This slider lowers two needles and a sprung foot onto sample vials. Datum: needle axis at the slider's top; x rearwards, z up.

- Fixed stainless rods, 5.95 mm, at x 14, y ±9.
- Lead nut at x 34: 10.2 mm body, 22 x 3.5 mm flange on top, M3 cap screws at x 26 and 42.
- Needle holder on the axis: 3.95 mm stem; its 6 mm spring seats at z -12.
- Three 6 mm pins at x 0, y ±10 and x -10.5, y 0; their 9 mm springs seat at z -16.

The frame is 84 mm high inside, for 60 mm of stroke. Its top plate meets the slider behind x 9; under it hang four screw heads, 4.5 x 2.5 mm, on a 23 mm square round the nut. Guards stand at x -19 and y 18, the frame's nuts at x 52.5; the screws in them reach forward to x 51. The springs push up with 38 N at x -4. Runs dry; solvent drips. 200 yearly.

The push acts 38 mm in front of the screw, so the slider tends to wedge on its rods. Height is what helps. The frame leaves 84 - 60 = 24 mm, and I use all of it. At a friction of 0.2 the rods then press with 38 x 38/(24 - 2 x 0.2 x 20) = 90 N at each end. At 16 mm high it would be 180 N.

Acetal runs dry on stainless and bears the solvents, so the 6 mm rod bores need no bushes. All guide bores are reamed in one set-up to keep them parallel.

The top must meet the frame flat. The nut's flange and screw heads, 6.5 mm together, sink into a 7 mm pocket, and four 5 mm holes let the motor's screw heads in.

From below, 9.5 mm pockets hold the pins' springs and a 7.5 mm one the needle's. Above them 16 and 12 mm of guide remain. A width of 34 mm leaves 2.2 mm outside the pockets and 1 mm to the guard.

The model, in OpenSCAD:

```openscad
// Slider.

$fn = 96;

LIFT_ROD_D = 6;
NEMA11 = 23;
PILOT_HOLE = 22.5;
NUT_HOLES = 16;
NUT_BORE = 10.4;
SLIDER_H = 24;
NUT_SINK = 7;
SLIDER_TAIL = 49.5;
LIFT_ROD_X = 14;
LIFT_ROD_Y = 9;
LIFT_SCREW_X = 34;
HOLDER_STEM = 4;
HOLDER_GUIDE = 12;
PIN_D = 6;
PIN_Y = 10;
PIN_GUIDE = 16;
VENT_PIN_X = -10.5;

PINS = [[0, -PIN_Y], [0, PIN_Y], [VENT_PIN_X, 0]];

nose = -17;
half = 17;
corner_r = 3;
eps = 0.01;

module block() {
    translate([0, 0, -SLIDER_H])
        linear_extrude(SLIDER_H)
            offset(r = corner_r)
                translate([nose + corner_r, -half + corner_r])
                    square([SLIDER_TAIL - nose - 2 * corner_r, 2 * (half - corner_r)]);
}

// Blind hole from the top face
module sink(d, depth) {
    translate([0, 0, -depth])
        cylinder(d = d, h = depth + eps);
}

// Blind hole from the bottom face
module sink_below(d, depth) {
    translate([0, 0, -SLIDER_H - eps])
        cylinder(d = d, h = depth + eps);
}

module through(d) {
    translate([0, 0, -SLIDER_H - eps])
        cylinder(d = d, h = SLIDER_H + 2 * eps);
}

module drive_holes() {
    for (y = [-LIFT_ROD_Y, LIFT_ROD_Y])
        translate([LIFT_ROD_X, y, 0])
            through(LIFT_ROD_D);

    translate([LIFT_SCREW_X, 0, 0]) {
        through(NUT_BORE);
        sink(PILOT_HOLE, NUT_SINK);

        for (x = [-NUT_HOLES / 2, NUT_HOLES / 2])
            translate([x, 0, 0])
                sink(3, NUT_SINK + 9);

        // the motor's screws pass
        for (x = [-NEMA11 / 2, NEMA11 / 2], y = [-NEMA11 / 2, NEMA11 / 2])
            translate([x, y, 0])
                through(5);
    }
}

module slider_holes() {
    drive_holes();

    through(HOLDER_STEM);
    sink_below(7.5, SLIDER_H - HOLDER_GUIDE);

    for (pin = PINS)
        translate(pin) {
            through(PIN_D + 0.05);
            sink_below(9.5, SLIDER_H - PIN_GUIDE);
        }
}

difference() {
    block();
    slider_holes();
}
```
